Please design the sheet for a servomotor's rotor core: 104 mm of core per motor, 1,248,000 sheets a year. All sizes are from the shaft axis.

The shaft is 45.05 mm across and the core is shrunk on it. One key, 14 mm wide, stands 3.5 mm out of it. Eight rows of magnets, each 39° wide with an inner radius of 54 mm, are glued outside and need something to set them by. The core is built as four equal packs. To smooth the torque, each pack must sit 1.25° from the next, all on the same straight key, and we will pay for only one die. Inertia should be low. The end plates have eight 5 mm holes on a 74 mm circle, for balancing putty that needs hollows behind them. Peak torque is 108 Nm at up to 3,000 rpm.

One die has to give four pack angles. The sheet therefore has two keyways, at 0.625° and 181.875° to the pole pattern. Laying a pack either way up reverses the sign, which gives ±0.625° and ±1.875°: four angles 1.25° apart.

The keyways are 13.97 mm wide, tight on the key, and the 45 mm bore is 0.05 mm under the shaft.

Electrical steel M400-50A, 0.5 mm thick, suits a progressive die at this volume. The outside is 108 mm, with eight nibs 0.8 mm high and 5.4 mm wide that set the magnets in the gaps between rows.

Eight windows between 32 and 42 mm from the axis cut inertia and take the putty. They lie under the middle of each pole. The flux that passes round from pole to pole is greatest between poles, where the spokes leave the iron whole.

The model, in FreeCAD:

```python
"""Rotor lamination."""

import math
import FreeCAD as App
import Part
from FreeCAD import Vector

SHEET = 0.5
SLOTS = 36
POLES = 8
CORE_D = 108
CORE_BORE = 45
PACKS = 4
STAGGER = 360 / math.lcm(SLOTS, POLES) / PACKS
KEYWAY_ANGLES = (STAGGER / 2, 180 + 1.5 * STAGGER)  # two keyways, and a pack laid either way up, give the four steps
KEY_TIGHT = 0.03  # P9
CORE_KEY = (100, 14, 9)
CORE_KEYWAY = (CORE_KEY[1] - KEY_TIGHT, 3.8)  # in the sheets: no play once they have cooled
NIB_W, NIB_H = 5.4, 0.8
WINDOW_R, WINDOW_SPOKE, WINDOW_CORNER = (32, 42), 7, 3


def slope(length, angle):
    return length * math.tan(math.radians(angle))


def corners(points):
    """Each corner of an outline (x, y) or (x, y, radius): place, radius, way in, way out and the angle turned."""
    for before, p, after in zip([points[-1], *points], points, [*points[1:], points[0]]):
        at = Vector(p[0], p[1], 0)
        come = (at - Vector(before[0], before[1], 0)).normalize()
        go = (Vector(after[0], after[1], 0) - at).normalize()
        yield at, p[2] if len(p) > 2 else 0, come, go, come.getAngle(go)


def outline(points):
    """A face of lines and tangent arcs through these corners."""
    ends = []
    for at, radius, come, go, turn in corners(points):
        reach = radius * math.tan(turn / 2)
        middle = at + (go - come).normalize() * (radius / math.cos(turn / 2) - radius)
        ends.append((at - come * reach, middle, at + go * reach))
    edges = []
    for (start, middle, end), (following, *_) in zip(ends, [*ends[1:], ends[0]]):
        if (end - start).Length > 1e-6:
            edges.append(Part.Arc(start, middle, end).toShape())
        if (following - end).Length > 1e-6:
            edges.append(Part.LineSegment(end, following).toShape())
    return Part.Face(Part.Wire(edges))


def window_points():
    """A lightening window of the rotor core, along +x."""
    half = lambda r: slope(r, 180 / POLES) - WINDOW_SPOKE / 2
    near, far = WINDOW_R
    return [(near, -half(near), WINDOW_CORNER), (far, -half(far), WINDOW_CORNER), (far, half(far), WINDOW_CORNER), (near, half(near), WINDOW_CORNER)]


def keyway_points():
    """In the bore of the rotor's sheets, along +y."""
    half, top = CORE_KEYWAY[0] / 2, CORE_BORE / 2 + CORE_KEYWAY[1]
    return [(half, CORE_BORE / 2 - 3), (half, top, 0.3), (-half, top, 0.3), (-half, CORE_BORE / 2 - 3)]


def turned(shape, angle):
    return shape.rotated(Vector(0, 0, 0), Vector(0, 0, 1), angle)


# nibs between the magnet rows
nib = Part.makeBox(2 * NIB_H, NIB_W, SHEET, Vector(CORE_D / 2 - NIB_H, -NIB_W / 2, 0))
nibs = [turned(nib, (i + 0.5) * 360 / POLES) for i in range(POLES)]
sheet = Part.makeCylinder(CORE_D / 2, SHEET).multiFuse(nibs).removeSplitter()

sheet = sheet.cut(Part.makeCylinder(CORE_BORE / 2, SHEET))
keyway = outline(keyway_points()).extrude(Vector(0, 0, SHEET))
for angle in KEYWAY_ANGLES:
    sheet = sheet.cut(turned(keyway, angle))
window = outline(window_points()).extrude(Vector(0, 0, SHEET))
for i in range(POLES):
    sheet = sheet.cut(turned(window, i * 360 / POLES))

result = sheet.removeSplitter()
Part.show(result)
```
